On a rubber-tracked machine this part carries the front idler's fork and pushes it forward to keep the track tight. Measure from the idler's axle, along a line 28 mm above it. The fork's back plate, to which the part is welded, crosses this line at 102.5 mm, its top leaning forward 11 degrees. A fixed square tube, 42 mm inside with 2 mm corners, guides the part from 215 to 775 mm. Disc springs of 40 x 20.4 mm press on its rear end at 521 mm, the first with its inner rim. Through them comes a 20 mm plunger, normally 58 mm deep in the part and up to 25 mm deeper under shock. A 6 mm cross pin, 45 mm from that end and 9.5 mm above the axis, catches the plunger's neck. The part moves 6 mm forward and 57 mm back. A stone in the track pushes back with 13 kN, and the ground may lift the axle with 3.2 kN. It works in mud; 240 are needed a year.

The guide wants a straight square bar with little play, so I buy the fit: bright S355 bar of 1 5/8 inch, 41.3 mm, leaves 0.7 mm in the 42 mm tube with no machining of its flat sides. Its corners come sharp, though, and measure 58.4 mm across where the tube has 57.7 mm, so the four long edges are milled to a 2 mm radius. Sawing shapes its ends. The front end is cut 11 degrees aslant to lie flat on the fork's plate, which gives 422 mm over the longest side.

The worst bending is at the guide's mouth with the slide fully forward: 3.2 kN x 221 mm is 707 N m, or 60 MPa in this section. The stone's push, 28 mm below the axis, bends it the other way. S355 has ample reserve.

From the rear I drill 20.5 mm, 84 mm deep. The plunger needs 58 + 25 = 83 mm, so it doesn't strike the bottom. The face left round the hole doesn't yet carry the springs properly: the first disc's 20.4 mm inner rim lies just inside the 20.5 mm hole, so up to 13 kN comes on the hole's soft edge and can burr it against the plunger. I therefore ask the tensioner's designer to turn over every disc in the stack, so that a 40 mm outer rim bears on the face, and to widen the plunger's head from 38 to 41 mm to take the other end; it still goes into the 42 mm tube, though it may touch a wall there, as the slide itself does. The face reaches 0.6 mm beyond the rim, and the play of disc and plunger lets the rim stray only 0.2 + 0.25 = 0.45 mm. Turning the stack end for end wouldn't help, as it has an inner rim at both ends. Discs and head must both be changed before this is made. The pin's 6 mm hole goes right across, so it can be drilled in one pass, then reamed to H7 for a light drive fit. This comes before the 20.5 mm hole, which it cuts into: with that one open, the small drill would wander. The guide's walls keep the pin in.

The model, in CadQuery:

```python
"""Slide. Here z runs rearward along the line 28 above the idler's axle, from over the axle, and y points up."""

import math
import cadquery as cq


def sin(degrees):
    return math.sin(math.radians(degrees))


def cos(degrees):
    return math.cos(math.radians(degrees))


FORK_SLANT = 16
FORK_BACK = 106
SLIDE_SLANT, SLIDE_UP, SLIDE_TO = 5, 28, 521  # its rise to the rear in degrees, its height above the axle, its rear end
SLIDE_MITRE = FORK_SLANT - SLIDE_SLANT
SLIDE_FROM = (FORK_BACK - SLIDE_UP * sin(SLIDE_MITRE)) / cos(SLIDE_MITRE)
SLIDE_W, SLIDE_R, SLIDE_HOLE, SLIDE_HOLE_L = 1.625 * 25.4, 2, 20.5, 84  # bright bar 1 5/8 inch, which fills the guide within 0.7
KEEPER_D = 6
KEEPER_AT = 45
KEEPER_OFF = 9.5


def make_slide():
    half = SLIDE_W / 2
    rise = half * sin(SLIDE_MITRE) / cos(SLIDE_MITRE)
    slide = (
        cq.Workplane("YZ")
        .polyline([(-half, SLIDE_FROM + rise), (half, SLIDE_FROM - rise), (half, SLIDE_TO), (-half, SLIDE_TO)])
        .close()
        .extrude(half, both=True)
        .edges("|Z")
        .fillet(SLIDE_R)
    )
    bore = cq.Workplane("XY", origin=(0, 0, SLIDE_TO - SLIDE_HOLE_L)).circle(SLIDE_HOLE / 2).extrude(SLIDE_HOLE_L)
    keeper = (
        cq.Workplane("YZ")
        .center(KEEPER_OFF, SLIDE_TO - KEEPER_AT)
        .circle(KEEPER_D / 2)
        .extrude(half, both=True)
    )
    return slide.cut(bore).cut(keeper)


result = make_slide()
```
